A 125 mm lathe chuck needs a rear half that carries its spiral drive disc and three key-driven pinions. Heights (mm) run forward from the back face.

- Lathe back plate: recess 95 H7 x 4; three M8 screws, 108 circle, at 0, 120, 240°.
- Front half: joint at height 20.5, pocket 97 diameter, hub 42 down to 28.5; six M6 x 25 screws on a 110 circle from 30°, entering 11.5; 5 mm dowel at radius 55, 15°.
- Disc: bore 52, from height 27.5 to 36; must run true to the recess and be held from behind.
- Pinions at 60, 180, 300°, axes at height 20.5: pilot 8.96 diameter, radius 23 to 31; teeth 25.6 diameter to radius 48.4. Pilot load 4.1 kN.
- Sleeves: 26 diameter, radius 48.7 to 60.5, half in each body; retaining half rings 30 diameter, 2 thick, at radius 52 to 54, in this half.
- 30 mm bar passes through.
- 3,000 yearly.

True running comes from grinding the recess first, then seating the body on it without play and grinding the disc's bearing, the collar behind it and the front spigot in one holding. The bearing is 51.99 mm in diameter and 8 mm long, which leaves 0.01 mm of play. The collar, 64 mm across at height 27.5, stops the disc from behind.

The body is forged from C45 and induction hardened at its bearings. Each pilot runs in a blind 9 mm bore under the collar; 4.1 kN over 9 x 7.2 mm is 63 MPa. In line with it lies the 26 mm sleeve seat, open at the joint. Its groove, 2.2 mm wide and 30.5 mm across, takes the half ring with 0.2 mm of end play.

The seats end 3.5 mm above the recess floor, which keeps the body short. The M6 heads sink into 7 mm counterbores, so the back plate lies flat. The bore is 35 mm.

The part in CadQuery (millimetres):

```python
"""Rear body. z runs forward from 0 at the chuck's front face; the back face, the brief's height 0, is at z = -59.5."""

from math import cos, radians, sin, tan
import cadquery as cq

BODY_R, BORE_R = 62.5, 17.5
SEAM_Z, BACK_Z = -39, -59.5
RIM_CHAMFER = 1.2
EDGE = 0.4
FIT = 0.01
PINION_ANGLES = (180, 300, 60)
POCKET_R = 48.5
SPIGOT_Z = -34
HUB_R, HUB_Z, HUB_GAP = 21, -31, 0.5  # the hub lines the bore and keeps chips from the scroll's bearing
BEARING_R, BEARING_Z = 26, -24  # the scroll runs on the rear body, true to the mounting recess
COLLAR_R, COLLAR_Z = 32, -32  # thrust collar behind the scroll
RECESS_R, RECESS_DEPTH = 47.5, 4  # DIN 6350 form A: recess 95 H7
MOUNT_R, MOUNT_THREAD = 54, 8  # DIN 6350 form A: 3 x M8 on 108
SCREW_R = 55
SCREW_Z = -52.5
SCREW_CLEAR = 6.6
SCREW_CBORE = 11
DOWEL_AT = (SCREW_R * cos(radians(15)), SCREW_R * sin(radians(15)))
DOWEL_D = 5
LIP_R = HUB_R + HUB_GAP
PILOT_D = 9
PILOT_END = 23
SHOULDER_AT = 31
LOCK_AT = 52
LOCK_T = 2
LOCK_D = 30
LOCK_PLAY = 0.2
LOCK_GAP = 0.25
SLEEVE_D = 26
MOUTH_D = 30


def sleeve_seat():
    """Sleeve's bore with a 60 degree mouth, half of it in each body; the half ring's groove and the pilot's bore are in this body alone."""
    sink = (MOUTH_D - SLEEVE_D) / 2 / tan(radians(30))
    pilot, sleeve, groove = PILOT_D / 2, SLEEVE_D / 2, LOCK_D / 2 + LOCK_GAP
    groove_start, groove_end = LOCK_AT - LOCK_PLAY / 2, LOCK_AT + LOCK_T + LOCK_PLAY / 2
    return (
        cq.Workplane("XZ", origin=(0, 0, SEAM_Z))
        .polyline([
            (PILOT_END - 2, 0), (PILOT_END - 2, pilot),
            (SHOULDER_AT - EDGE, pilot), (SHOULDER_AT, pilot + EDGE), (SHOULDER_AT, sleeve),
            (groove_start, sleeve), (groove_start, groove), (groove_end, groove), (groove_end, sleeve),
            (BODY_R - sink, sleeve), (BODY_R, MOUTH_D / 2), (BODY_R + 1, 0),
        ])
        .close()
        .revolve(360, (0, 0, 0), (1, 0, 0))
    )


# The scroll's bearing, the thrust collar and the spigot, down to the seam
bearing, spigot = BEARING_R - FIT / 2, POCKET_R - FIT / 2
rear_steps = [
    (bearing - EDGE, BEARING_Z), (bearing, BEARING_Z - EDGE), (bearing, COLLAR_Z),
    (COLLAR_R - EDGE, COLLAR_Z), (COLLAR_R, COLLAR_Z - EDGE), (COLLAR_R, SPIGOT_Z),
    (spigot - EDGE, SPIGOT_Z), (spigot, SPIGOT_Z - EDGE), (spigot, SEAM_Z),
]

hub_floor, recess_floor = HUB_Z - HUB_GAP, BACK_Z + RECESS_DEPTH
body = (
    cq.Workplane("XZ")
    .polyline([
        (BORE_R + EDGE, hub_floor), (BORE_R, hub_floor - EDGE), (BORE_R, recess_floor + EDGE),
        (BORE_R + EDGE, recess_floor), (RECESS_R, recess_floor), (RECESS_R, BACK_Z + EDGE),
        (RECESS_R + EDGE, BACK_Z), (BODY_R - RIM_CHAMFER, BACK_Z), (BODY_R, BACK_Z + RIM_CHAMFER),
        (BODY_R, SEAM_Z - EDGE), (BODY_R - EDGE, SEAM_Z), *rear_steps[::-1],
        (LIP_R + EDGE, BEARING_Z), (LIP_R, BEARING_Z - EDGE), (LIP_R, hub_floor),
    ])
    .close()
    .revolve(360, (0, 0, 0), (0, 1, 0))
)

# Sleeve seats with grooves for the half rings, and in line with them the pilots' bearings
seat = sleeve_seat()
for angle in PINION_ANGLES:
    body = body.cut(seat.rotate((0, 0, 0), (0, 0, 1), angle))

back = cq.Workplane(cq.Plane(origin=(0, 0, BACK_Z), xDir=(1, 0, 0), normal=(0, 0, -1)))
body = (
    body.copyWorkplane(back)
    .polarArray(SCREW_R, 30, 360, 6)
    .cboreHole(SCREW_CLEAR, SCREW_CBORE, SCREW_Z - BACK_Z)
)
body = (
    body.copyWorkplane(cq.Workplane("XY"))
    .polarArray(MOUNT_R, 0, 360, 3)  # tapped for the back plate's screws
    .hole(MOUNT_THREAD)
)
body = body.copyWorkplane(cq.Workplane("XY")).pushPoints([DOWEL_AT]).hole(DOWEL_D)

result = body
```
